The last gear in a toy robot's gearbox carries the drive out through the housing to a track. Distances run outward along its axis from the gearbox's middle plane. Inside, a fixed 2 mm steel pin supports it and ends at 18 mm; another gear on that pin ends at 13.8. A 10-tooth pinion of module 0.6, shift +0.3, drives it 2.5:1 at 10.5 mm centres and covers 13.6 to 17.95 mm. The housing's inner face is at 18.3, and its plain bearing runs from there to 27.6, 7.46 mm across at the inner end and narrowing outward by 0.6 degrees a side. A cross axle, 4.76 over ribs of 1.84, enters from outside as far as 21 mm and must be held by a push fit. Torque reaches 172 mN m, and the track pulls sideways with 9 N at 40 mm. Plan for 100,000 a year.

The track's pull hangs outside the housing, so the gear gets a long journal: 9.3 mm of it runs in the bearing. The 9 N at 12.4 mm overhang then asks 9 × 12.4 / 9.3 = 12 N at the inner end and 9 + 12 = 21 N at the outer. Acetal slides well on both the housing and the steel pin, and injection moulding makes wheel, journal and socket in one.

The journal starts at 7.3 mm and tapers by 0.6 degrees. That is its mould draft, and it matches the bearing, so play stays at 0.16 mm along its length. An 8.9 mm shoulder, wider than the bearing's bore, takes outward thrust.

The wheel has 25 teeth of module 0.6, 3.5 mm wide, all within the pinion's length; 172 / 7.5 puts 23 N on them. The cross socket is 7 mm deep and 0.04 mm tight on the axle, with 1.2 mm of wall round it at the mouth. Between it and the 2.1 mm pin bore 2.6 mm stays solid.

The part in CadQuery (millimetres):

```python
"""Output gear. It turns on the steel shaft and in the shell's long bearing, which tapers as it does, and ends in a cross-axle socket.

z = 0 is its inner end, 13.9 mm out from the gearbox's middle plane; +z runs outward.
"""

import math
import cadquery as cq

PITCH = 8
DRAFT = 0.6
AXLE_D = 4.76
AXLE_RIB = 1.84
AXLE_GRIP = 0.04
TRACK_X = 40
GEAR_SHIFT = 0.3
LAST_MODULE = 0.6  # of this wheel and the pinion that drives it
LAST_TEETH = (10, 25)
GEAR_BORE = 2.1
OUTPUT_SHAFT = 36
THIRD_SPAN = (11.6, 18.15)
OUTPUT_SPAN = (13.9, 27.8)
OUTPUT_WHEEL = (0.5, 3.5)  # its hub, its width
THRUST_D = 4.2
JOURNAL_D = 7.3
LEAN = math.tan(math.radians(DRAFT))


def cross(z, depth, grip=0):
    """A length of cross axle from z up; with grip, of the hole that holds it."""
    plane = cq.Workplane("XY", origin=(0, 0, z))
    ribs = plane.rect(2 * AXLE_D, AXLE_RIB - grip).extrude(depth).union(
        plane.rect(AXLE_RIB - grip, 2 * AXLE_D).extrude(depth)
    )
    return plane.circle((AXLE_D - grip) / 2).extrude(depth).intersect(ribs)


DRIVE_AXLE = 23


def teeth(module, count, shift=0, backlash=0.06, addendum=1, gap_first=False, z=0):
    """A 20 degree involute outline with rounded roots, and a tooth, or a gap, on +x."""
    pitch_r, angle = module * count / 2, math.radians(20)
    base_r, tip_r, root_r = pitch_r * math.cos(angle), pitch_r + module * (shift + addendum), pitch_r + module * (shift - 1.25)

    def half_tooth(r):
        roll = math.acos(min(base_r / r, 1))
        thickness = module * (math.pi / 2 + 2 * shift * math.tan(angle)) - backlash
        return thickness / 2 / pitch_r + math.tan(angle) - angle - math.tan(roll) + roll

    start = max(base_r, root_r + 0.4 * module)
    flank = [(r, half_tooth(r)) for r in (start + (tip_r - start) * k / 2 for k in range(3))]
    flare = min(0.26 * module / root_r, 0.8 * (math.pi / count - flank[0][1]))
    side = [(root_r, flank[0][1] + flare), (root_r + 0.35 * (start - root_r), flank[0][1] + 0.3 * flare), *flank]
    points = []
    for k in range(count):
        middle = 2 * math.pi * (k + 0.5 * gap_first) / count
        tooth = [(r, middle - half) for r, half in side] + [(r, middle + half) for r, half in reversed(side)]
        points.append([(r * math.cos(a), r * math.sin(a)) for r, a in tooth])
    outline = cq.Workplane("XY", origin=(0, 0, z)).moveTo(*points[0][0])
    for k, tooth in enumerate(points):
        if k:
            outline = outline.lineTo(*tooth[0])
        outline = (
            outline.threePointArc(tooth[1], tooth[2])
            .threePointArc(tooth[3], tooth[4])
            .lineTo(*tooth[5])
            .threePointArc(tooth[6], tooth[7])
            .threePointArc(tooth[8], tooth[9])
        )
    return outline.close()


length, wheel, shoulder = OUTPUT_SPAN[1] - OUTPUT_SPAN[0], sum(OUTPUT_WHEEL), THIRD_SPAN[1] - OUTPUT_SPAN[0]
collar_r = (JOURNAL_D + 1.6) / 2
socket = OUTPUT_SPAN[1] + 0.2 - (TRACK_X + PITCH / 2 - DRIVE_AXLE)

shaft = (
    cq.Workplane("XZ")
    .polyline([
        (0, 0),
        (THRUST_D / 2, 0),
        (THRUST_D / 2, wheel),
        (collar_r, wheel),
        (collar_r, shoulder),
        (JOURNAL_D / 2, shoulder),
        (JOURNAL_D / 2 - (length - shoulder) * LEAN, length),
        (0, length),
    ])
    .close()
    .revolve(360, (0, 0, 0), (0, 1, 0))
)
gear = teeth(LAST_MODULE, LAST_TEETH[1], -GEAR_SHIFT, gap_first=True, z=OUTPUT_WHEEL[0]).extrude(OUTPUT_WHEEL[1])
bore = cq.Workplane("XY").circle(GEAR_BORE / 2).extrude(OUTPUT_SHAFT / 2 + 0.2 - OUTPUT_SPAN[0])

result = shaft.union(gear).cut(bore).cut(cross(length - socket, socket, AXLE_GRIP))
```
